The right side of a robot's forearm holds a belt drive that needs a removable, hose-proof cover. In mm, with x along the forearm and y out from its centreline, the joint face is at y = 55, 110 high, from x = 252 to a round end of radius 55 about the wrist axis at x = 690; M4 threads are at x = 278, 380, 480, 580 and 652, 50.5 above and below the middle, at x = 705.6, 48 above and below, and on the middle at x = 260 and 740.5. Pulleys 42 across, at x = 437.5 and 690, reach y = 79.2 with their screws, and a 90 mm reducer flange round the wrist axis reaches y = 60, and its screw heads y = 63 within a radius of 44. The cover should stay within y = 95, since the arm works beside a mould; 1,000 a year.

The pulleys set the depth. With a 3.5 mm wall and the outside at y = 84, the inside is at 80.5 and passes the pulley screws by 1.3 mm. From the rim the sides curve in to a flat that is well inside the outline but still wider than the pulleys. That draws from a die, and leaves no square edge to catch on the mould but the screw heads, whose outer sides stand about 1 mm out of the curve, though still within the rim.

A356 in a gravity die suits this size and number; the skin needs only paint. The joint face is milled for a liquid gasket, and fourteen screws at 102 mm or less keep it pressed all round a cover nearly half a metre long.

Each screw has a boss, 11 mm across at its free end, with the head sunk to 6 mm above the joint. The three bosses round the wrist axis would touch the reducer's flange, so a 90.6 mm circle is milled there to y = 60.3, 0.3 mm clear all round. Two small M3 threads on the outside go right through the wall, so they are closed with screws 4 mm long, set in thread sealant; at x = 430 a screw over 7 mm long would touch the pulley.

CAD program (CadQuery, mm):

```python
"""Right forearm cover. It lies on the negative Y side: y = 55 in the text is Y = -55 here. X is the same, and Z is up."""

import math
import cadquery as cq

FOREARM = 690
SHELL, SHELL_STOCK = 3.5, 3
CLEAR = {4: 4.5}
SINK = {4: 8}


def polar(r, angle, centre=(0, 0)):
    return centre[0] + r * math.cos(math.radians(angle)), centre[1] + r * math.sin(math.radians(angle))


def both_sides(points):
    return [*points, *((u, -v) for u, v in reversed(points))]


COVER_SEAT = 6
COVER_BOSS = 11  # inside a cover, round each counterbore
FORE_HALF = 55
FORE_R = 55
FORE_COVER_Y = 84
FORE_END, FORE_CROWN_END = 252, 284  # the straight end of the outline, at the rim and at the crown before its inset
FORE_CORNER = 12
FORE_SCREW_R = 50.5
FORE_SCREWS = both_sides([(x, -FORE_SCREW_R) for x in (278, 380, 480, 580, 652)] + [polar(FORE_SCREW_R, -72, (FOREARM, 0))]) + [(FOREARM + FORE_SCREW_R, 0), (260, 0)]
COVER_HOLES = [(430, -20), (455, -20)]
TINE_FLANGE = 90
J5_RIM_Y, RIM_PLAY = FORE_HALF + 5, 0.3  # how far out the reducer's flange reaches; the bosses are milled clear by RIM_PLAY


def plane_at(y):
    """The plane y out from the middle of the arm, looking outward."""
    return cq.Workplane("XZ", origin=(0, -y, 0))


def outline(y, end, half, r):
    """Round about the elbow axis, straight at the other end, with corners of radius r."""
    k = r * (1 - math.sqrt(0.5))
    return (
        plane_at(y)
        .moveTo(FOREARM, -half)
        .threePointArc((FOREARM + half, 0), (FOREARM, half))
        .lineTo(end + r, half)
        .threePointArc((end + k, half - k), (end, half - r))
        .lineTo(end, r - half)
        .threePointArc((end + k, k - half), (end + r, -half))
        .close()
        .val()
    )


def crown(reach, wall=0, fullness=2.6):
    """A cover's outside, from its rim up to a flat that lies reach inside it; with wall, the room under it."""
    foot = FORE_HALF - SHELL_STOCK
    height = FORE_COVER_Y - foot - wall
    sections = []
    for k in range(8):
        t = k / 8 * math.pi / 2
        rise = math.sin(t) / math.sin(7 / 16 * math.pi)
        fall = 0.12 * rise + 0.88 * ((1 - math.cos(t)) / (1 - math.cos(7 / 16 * math.pi))) ** (fullness / 2)
        inset = wall + (reach - wall * 0.6) * fall
        end = FORE_END + (FORE_CROWN_END - FORE_END) * fall + inset
        sections.append(outline(foot + height * rise, end, FORE_R - inset, max(FORE_CORNER - inset, 8 - wall)))
    return cq.Workplane(obj=cq.Solid.makeLoft(sections))


# drafted columns, COVER_BOSS across at their free ends
boss_foot = FORE_HALF - SHELL_STOCK - 1
boss_height = FORE_COVER_Y - boss_foot
boss = cq.Solid.makeCone(COVER_BOSS / 2, COVER_BOSS / 2 + boss_height * math.tan(math.radians(2)), boss_height)
bosses = plane_at(boss_foot).pushPoints(FORE_SCREWS).eachpoint(lambda loc: boss.moved(loc), True)

room = crown(24, SHELL).cut(bosses)
shell = crown(24).cut(room)

# joint face
shell = shell.cut(cq.Workplane("XZ", origin=(500, 0, 0)).rect(600, 200).extrude(FORE_HALF))

# room for the flange
shell = shell.cut(
    plane_at(FORE_HALF)
    .center(FOREARM, 0)
    .circle(TINE_FLANGE / 2 + RIM_PLAY)
    .extrude(J5_RIM_Y + RIM_PLAY - FORE_HALF)
)

# screw holes, drilled from the joint face and counterbored from the crown
shell = shell.cut(plane_at(FORE_HALF).pushPoints(FORE_SCREWS).circle(CLEAR[4] / 2).extrude(COVER_SEAT + 1))
shell = shell.cut(
    plane_at(FORE_HALF + COVER_SEAT)
    .pushPoints(FORE_SCREWS)
    .circle(SINK[4] / 2)
    .extrude(FORE_COVER_Y - FORE_HALF - COVER_SEAT)
)

# blanked threads, M3 at their major diameter
shell = shell.cut(plane_at(FORE_COVER_Y).pushPoints(COVER_HOLES).circle(3 / 2).extrude(-5))

result = shell
```
